A welding robot carries its wire feeder on top of its elbow, and this tray is the base between them. Let x run back from the feeder's front edge and y sideways from its middle. The feeder, 256 × 176 mm and about 9 kg, stands on four insulating feet with M6 threads at x = 18 and 238, y = ±73. The elbow offers two cast ribs with M6 threads at x = 11 and 135, y = −54 and −22; the ribs end at y = −13, so most of the feeder overhangs them. Around the ribs the elbow's top lies 15 mm lower. The arm starts and stops sharply, in spatter. 200 trays a year.

The feeder's outer feet hang 73 + 13 = 86 mm beyond the ribs. Half the weight there gives 44 N × 86 mm = 3.8 Nm. A 3 mm sheet 264 mm long has a section modulus of 264 × 3² / 6 = 396 mm³, so the static stress is about 10 MPa if the full length shares it. That leaves room for the arm's jerks and for the load gathering at the two ribs.

DC01 is laser cut and bent. Both long edges turn down into lips 16 mm high overall, which stiffen the tray lengthways. They reach 13 mm below its underside, so they clear the elbow's top by 2 mm.

All eight holes are 6.6 mm, for M6. The tray stands out 4 mm beyond the feeder at front and back. It is tumbled, because hands meet its edges, and powder coated.

The model, in OpenSCAD:

```openscad
// Feeder tray.

$fn = 96;

CLEAR_6 = 6.6;  // ISO 273 medium

RIB_X = [-66, 58];
RIB_Y = [12, 44];
FEEDER_AT = [-77, 66, 112];
FEEDER_L = 256;
FEEDER_HALF = 88;
TRAY_T = 3;
TRAY_LIP = 16;
FEEDER_FOOT_H = 16;
FEEDER_FEET = [for (x = [18, FEEDER_L - 18], y = [-73, 73]) [x, y]];
TRAY_TAPS = [for (x = RIB_X, y = RIB_Y) [x - FEEDER_AT[0], y - FEEDER_AT[1]]];

top = -FEEDER_FOOT_H;
eps = 0.01;

// A block with its two upper corners rounded about the centres of the bends.
module arch(r, bottom) {
    bend_y = FEEDER_HALF - 2 * TRAY_T;
    bend_z = top - 2 * TRAY_T;
    hull() {
        for (y = [-bend_y, bend_y])
            translate([y, bend_z]) circle(r);
        translate([-bend_y - r, bottom])
            square([2 * (bend_y + r), bend_z - bottom]);
    }
}

// Bent sheet: the inner radius is the thickness.
module folded() {
    translate([-4, 0, 0])
        rotate([90, 0, 90])
            linear_extrude(FEEDER_L + 8)
                difference() {
                    arch(2 * TRAY_T, top - TRAY_LIP);
                    arch(TRAY_T, top - TRAY_LIP - eps);
                }
}

module feeder_tray() {
    difference() {
        folded();
        for (p = concat(FEEDER_FEET, TRAY_TAPS))
            translate([p[0], p[1], top - TRAY_T - eps])
                cylinder(d = CLEAR_6, h = TRAY_T + 2 * eps);
    }
}

feeder_tray();
```
